- Job: close off the space behind a robot's low rear tab, shield two distance sensors there, and back the tab when the robot pushes against its charging dock.
- Datum: floor, middle line of the robot, y rearward.
- Chassis underside: z = 107, ending at y = 262, with an opening 118 wide from y = 202 rearward. The chassis tub's rear wall is at y = 86.
- Tab: 120 wide, lower edge z = 70, inner face y = 268.8. The shell carrying it is lowered from above and needs 3 mm clearance ahead of the tab.
- Sensors: x = ±15, z = 88.5, nuts 22 across flats, bodies reaching 22 in from y = 270.
- Contact block: 112 wide, lower edge z = 101, comes down through the opening.
- Caster wheels sweep inward to x = ±85.
- Load: 100 N forward from the dock. Indoor floor, wet mopping.
- 400 a year.

The part has to be an open-topped trough that the sensors and contact block can drop into. I fold it from 2 mm DC01: laser-cut, four bends, with the two outer flanges bent first.

The trough is 120 mm wide outside, matching the tab, and 116 inside, which leaves 2 mm each side of the contact block. Its floor lies at z = 70, level with the tab's edge, and the sensor nuts clear it by more than 3 mm. The flanges reach x = ±80, outside the chassis opening, and are spot welded to the underside. They stop short of the casters' sweep.

The rear edge stands at y = 265.8, 3 mm from the tab. The shell can pass it, and a pushed tab soon bears on the trough's edge. The front end stops 5.5 mm from the tub wall. The chassis is powder coated after welding.

The model, in FreeCAD:

```python
"""Dock channel. Shrouds the rear sensors and backs the tab against the dock."""

import math

import FreeCAD as App
import Part
from FreeCAD import Vector

SKIN_T, BRACKET_T, FRAME_T = 1.2, 2, 3
HALF_L = 270
INNER_Y = HALF_L - SKIN_T
SKIRT_Z = 110
TAB_X, TAB_Z = 60, 70
TAB_GAP = 3
AXLE_Y = -7
TUB_HALF = 93
PAN_Z = SKIRT_Z - FRAME_T


def folded(t, *corners):
    """The section of a folded sheet. The metal lies left of the line through corners; each bend's inside radius is t."""
    line = [Vector(x, 0, z) for x, z in corners]
    left = [(b - a).cross(Vector(0, 1, 0)).normalize() for a, b in zip(line, line[1:])]
    back = [p + (m + n) * (t / (1 + m.dot(n))) for p, m, n in zip(line, left[:1] + left, left + left[-1:])]
    bends = [(2 * t, t) if m.cross(n).y < 0 else (t, 2 * t) for m, n in zip(left, left[1:])]
    points = line + back[::-1]
    radii = [0] + [r for r, _ in bends] + [0, 0] + [r for _, r in reversed(bends)] + [0]

    edges = []
    start = end = points[0]
    for k in range(1, len(points)):
        p, r = points[k], radii[k]
        if r == 0:
            edges.append(Part.LineSegment(end, p).toShape())
            end = p
            continue
        u = (points[k - 1] - p).normalize()
        v = (points[k + 1] - p).normalize()
        half_angle = u.getAngle(v) / 2
        setback = r / math.tan(half_angle)
        middle = p + (u + v).normalize() * (r / math.sin(half_angle) - r)
        edges.append(Part.LineSegment(end, p + u * setback).toShape())
        end = p + v * setback
        edges.append(Part.Arc(p + u * setback, middle, end).toShape())
    edges.append(Part.LineSegment(end, start).toShape())
    return Part.Face(Part.Wire(edges))


half = [(TAB_X, TAB_Z), (TAB_X, PAN_Z - BRACKET_T), (TAB_X + 20, PAN_Z - BRACKET_T)]
section = folded(BRACKET_T, *[(-x, z) for x, z in reversed(half)], *half)
section.translate(Vector(0, INNER_Y - TAB_GAP, 0))
channel = section.extrude(Vector(0, -(INNER_Y - TAB_GAP - AXLE_Y - TUB_HALF - 5.5), 0))

result = channel
Part.show(result)
```
